A hydraulic steering cylinder on an outdoor vehicle hangs between two pairs of steel plates. Each of its eyes needs a pin.

The plates are 10 mm thick, 32 mm apart, and reamed to 25 mm through both. The eye between them is 30 mm wide and has a sealed, PTFE-lined bush of 25 mm bore. The upper plate has an M6 thread 20.5 mm from the pin's axis, for a cap screw. The pin goes in from above.

The cylinder pushes with up to 20 kN, and its eye swings on the pin by up to 36° each way. The pin itself must not turn in the plates or work its way out. Nobody will grease it, and mud and water reach its ends. A mechanic must be able to take it out with a hand tool. Sixty are needed a year.

With 20 kN at the eye, the pin bends between the plates: 10 kN × 13.5 mm over 1,519 mm³ gives 89 MPa, and shear is 20 MPa. Strength leaves ample reserve; the running surface decides more. I turn the pin from 42CrMo4 and hard chrome it, since a PTFE-lined bush without grease needs a hard, smooth, rust-free partner.

The shank is 24.92 mm in diameter, so it slides into the reamed plates by hand. It is 54 mm long, 2 mm more than the plates and their gap, and chamfered at its end to find the second plate.

The head is 54 mm wide and 5 mm thick. It rests on the upper plate and has one 6.6 mm hole at 20.5 mm radius. A single M6 screw there keeps the pin from turning and from lifting out, and one hex key releases it.

CAD program (build123d, mm):

```python
"""Cylinder pin."""

import math
from build123d import *

RAM_PIN = 25
RAM_GAP = 32
EAR_T = 10
RAM_HEAD = (54, 5)
RAM_SCREW_R = 20.5


def chamfered(profile):
    """The corners of a turned section: (r, z), or (r, z, chamfer)."""
    corners = []
    for before, here, after in zip([profile[-1], *profile], profile, [*profile[1:], profile[0]]):
        for other in (before, after)[:len(here) - 1]:
            step = here[2] / math.dist(here[:2], other[:2]) if len(here) > 2 else 0
            corners.append((here[0] + (other[0] - here[0]) * step, here[1] + (other[1] - here[1]) * step))
    return corners


def turned(profile):
    with BuildPart() as blank:
        with BuildSketch(Plane.XZ):
            Polygon(*chamfered(profile), align=None)
        revolve(axis=Axis.Z)
    return blank.part


def holes(d, spots, low, high, plane=Plane.XY):
    """Plain holes in the piece that is being built, between two heights above a plane."""
    with Locations(*[plane.location * Pos(x, y, (low + high) / 2) for x, y in spots]):
        Cylinder(d / 2, abs(high - low), mode=Mode.SUBTRACT)


RAM_PIN_LONG = RAM_GAP + 2 * EAR_T + 2
CYLINDER_PIN = [(0, -RAM_PIN_LONG), (RAM_PIN / 2 - 0.04, -RAM_PIN_LONG, 1), (RAM_PIN / 2 - 0.04, 0), (RAM_HEAD[0] / 2, 0), (RAM_HEAD[0] / 2, RAM_HEAD[1], 0.5), (0, RAM_HEAD[1])]

with BuildPart() as pin:
    add(turned(CYLINDER_PIN))
    holes(6.6, [(RAM_SCREW_R, 0)], 0, RAM_HEAD[1])

result = pin.part
```
